A mill roll is cooled from inside by a stationary stainless pipe, 16 x 2 mm and 1350 long, held only at its outer end. I need the piece that closes its inner end and steadies it in the turning roll.

Seen from the pipe's end, the roll carries a bronze ring with a 13 mm bore from 26 to 36 mm further in. A funnel leads to the bore; its mouth is 46 wide and lies 12 mm from the pipe's end. The pipe is pushed in blind, through a port of 30.9 mm, and its free end sags by about 7 mm on the way.

Water stands in the pipe at up to 4 bar. The ring turns at up to 24 rpm and carries some 5 N, with water as the only lubricant. The joint to the pipe is never opened. Each mill has two rolls, and we build 60 mills a year.

One turned piece of 304 both shuts the pipe and runs in the ring. It's the same steel as the pipe, so it can be welded on and won't rust in the water.

An 11.8 mm spigot, 8 long with a chamfered end, centres it in the 12 mm bore. The collar behind has the pipe's own 16 mm diameter, which gives the weld two flush edges. The water pushes on it with only 0.4 x 113 = 45 N.

The pilot is 12 mm in diameter and 32 long. That leaves 0.5 mm all round in the 13 mm ring, enough for water to get in and for a pipe that isn't quite straight. Its full diameter reaches from 12 to 39 mm beyond the pipe, so it covers the ring's bore with 3 mm to spare. The last 5 mm taper to 6 mm, so that the sagging end slides up the funnel and doesn't catch on the edge of the bore.

The part in FreeCAD (millimetres):

```python
"""Spray pipe plug."""

import FreeCAD as App
import Part
from FreeCAD import Vector

PIPE_D = 16
PIPE_WALL = 2
PIPE_PLUG_T, PIPE_PILOT_D, PIPE_PILOT_L = 12, 12, 32


def turned(profile):
    """A profile of (diameter, z), revolved about z."""
    points = [Vector(d / 2, 0, z) for d, z in profile]
    face = Part.Face(Part.makePolygon(points + points[:1]))
    return face.revolve(Vector(0, 0, 0), Vector(0, 0, 1), 360)


def make_spray_pipe_plug():
    spigot, tip = PIPE_D - 2 * PIPE_WALL - 0.2, -PIPE_PLUG_T - PIPE_PILOT_L
    return turned([
        (0, tip),
        (PIPE_PILOT_D - 6, tip),
        (PIPE_PILOT_D, tip + 5),
        (PIPE_PILOT_D, -PIPE_PLUG_T),
        (PIPE_D, -PIPE_PLUG_T),
        (PIPE_D, 0),
        (spigot, 0),
        (spigot, 7),
        (spigot - 2, 8),
        (0, 8),
    ])


result = make_spray_pipe_plug()
Part.show(result)
```
